A six-pin power receptacle stands on top of a motor's connector box, and the joint under its foot must keep water out. Datum: centre of the foot, x along the pin row.
- Foot: 31 x 20 mm, corners cut 5 mm at 45°.
- Body through the joint: 26.25 x 5 mm with round ends.
- Two M3 screws at (7, -6.7) and (-7, 6.7), in brass sleeves 4.2 mm across. The sleeves stand metal to metal and fix the joint at 0.8 mm.
- Opening in the box: its edge runs 2 mm inside the foot's outline and at least 1.8 mm clear of the sleeves.
- IP67, and hot for years without taking a set.
- 20,000 a year.

Closed-cell silicone sponge takes little set when hot and seals under light screws. A 1.2 mm sheet in a 0.8 mm joint is squeezed by a third.

The outline follows the foot, to use the whole 2 mm land. The slot is 26.65 x 5.4 mm, 0.2 mm clear of the receptacle's body all round, so the gasket also centres itself on it.

Closed holes for the sleeves would leave strips only 1.15 mm wide at the foot's edge, which tear. So the sleeves sit in notches, 4.3 mm wide, that run out through the long sides. The seal passes inside them, and water that reaches a screw is still outside. Every edge is a plain cut, so a steel-rule die makes it in one stroke.

The model, in build123d:

```python
"""Power gasket."""

from build123d import *

POWER_SCREWS = [(7, 6.7), (-7, -6.7)]
POWER_BASE, POWER_CORNER = (31, 20), 5
POWER_SLOT = 5.6
GASKET_T = 1.2
SLEEVE, SLEEVE_PLAY = {2.5: (2.7, 3.5), 3: (3.2, 4.2)}, 0.1  # tinned brass sleeves carry the screws' load past flange and gasket
POWER_PINS, POWER_PITCH = 6, 4.25
POWER_ROW = POWER_PITCH * (POWER_PINS - 1)
POWER_EYES = [(x, -z) for x, z in POWER_SCREWS]


def eye(m):
    """The width of a hole or notch for a screw's sleeve."""
    return SLEEVE[m][1] + SLEEVE_PLAY


def power_base_outline():
    """The foot of the power receptacle."""
    with BuildSketch() as sketch:
        Rectangle(*POWER_BASE)
        chamfer(sketch.vertices(), POWER_CORNER)
    return sketch.sketch


def power_gasket_outline():
    with BuildSketch() as sketch:
        add(power_base_outline())
        SlotCenterToCenter(POWER_ROW, POWER_SLOT - 0.2, mode=Mode.SUBTRACT)
        with Locations(*[(x, 1.5 * y) for x, y in POWER_EYES]):
            SlotCenterToCenter(POWER_SCREWS[0][1], eye(3), rotation=90, mode=Mode.SUBTRACT)
    return sketch.sketch


sketch = power_gasket_outline()
thickness = GASKET_T

with BuildPart() as plate:
    extrude(sketch, amount=thickness, dir=(0, 0, 1))

result = plate.part
```
